This nut holds a PFA tube, 19 mm outside and 16 mm inside, on the port of an acid pump. It has to grip and seal the tube by hand spanner, and be retightened after the first hot run.

Datum: the port's collar face, measured outward.
- Port thread: M30 x 2, from 3 to 14 mm, where the port ends.
- Inside the tube sits a sleeve with a bulge 21.5 mm in diameter from 16 to 17 mm. It tapers to 17.5 mm at 21 mm. The tube is pushed over it.
- When first tight, the nut should stand 2.5 mm off the collar, all of it usable later.

Pressure is 0.4 MPa, which pulls on the tube with about 113 N. Liquid is at up to 100 °C, and drips of any acid or base may run over the nut. We need 600 a year.

PFA stands every liquid that can drip on it. At 600 a year I turn the nut from bar and mill the flats.

The working face is the inner cone, from 24.3 mm down to 19.5 mm over 6 mm. The tube's wall thins to about 1.3 mm as it stretches over the bulge, so the tube measures about 21.5 + 2 x 1.3 = 24.1 mm there. When first tight, the cone is 23.9 mm at the bulge's outer end, so it starts to squeeze the tube right at the bulge. Beyond the cone the hole stays 0.5 mm over the tube, then flares so that its edge does not cut the tube.

The thread ends in a 3 mm relief, 30.5 mm across. When first tight, the port's end stands 2.5 mm short of the relief's end, which leaves the whole take-up free.

Eight flats, 41 mm across, leave at least 5.25 mm of wall over the relief. Their corners are turned down to 43.5 mm, smaller than a hexagon of the same spanner size would need. The nut is 22 mm long.

The part in build123d (millimetres):

```python
"""Union nut. z = 0 is its end toward the collar, 2.5 mm outward of the collar face when first tight; z runs outward."""

from build123d import *

TUBE_D = 19
NUT_FLATS = 41
NUT_SIDES = 8
NUT_D = 43.5
NUT_L = 22
NUT_DEPTH = 14
UNION_M = 30
BULGE_D = 21.5
NUT_OUTSIDE = [(NUT_D - 5, 0), (NUT_D, 2.5), (NUT_D, NUT_L - 3), (NUT_D - 6, NUT_L)]
NUT_CONE = [(BULGE_D + 2.8, NUT_DEPTH), (TUBE_D + 0.5, NUT_DEPTH + 6)]
NUT_MOUTH = [(TUBE_D + 0.5, NUT_L - 1.5), (TUBE_D + 3.5, NUT_L)]
NUT_RELIEF = (UNION_M + 0.5, NUT_DEPTH - 3, NUT_DEPTH)
UP = (Align.CENTER, Align.CENTER, Align.MIN)
CUT = Mode.SUBTRACT


def turned(outside, inside=None):
    """Revolves what lies between two outlines."""
    inside = inside or [(0, outside[0][1]), (0, outside[-1][1])]
    with BuildSketch(Plane.XZ) as half:
        Polygon(*[(d / 2, z) for d, z in outside + inside[::-1]], align=None)
    revolve(half.sketch, Axis.Z)


def disc(d, z0, z1, mode=Mode.ADD):
    with Locations((0, 0, z0)):
        Cylinder(d / 2, z1 - z0, align=UP, mode=mode)


def bore(d, z0, z1):
    disc(d, z0, z1, CUT)


with BuildPart() as nut:
    turned(NUT_OUTSIDE, [(UNION_M, 0), (UNION_M, NUT_DEPTH)] + NUT_CONE + NUT_MOUTH)
    bore(*NUT_RELIEF)
    with BuildSketch():
        RegularPolygon(NUT_FLATS / 2, NUT_SIDES, major_radius=False)
    extrude(amount=NUT_L, mode=Mode.INTERSECT)

result = nut.part
```
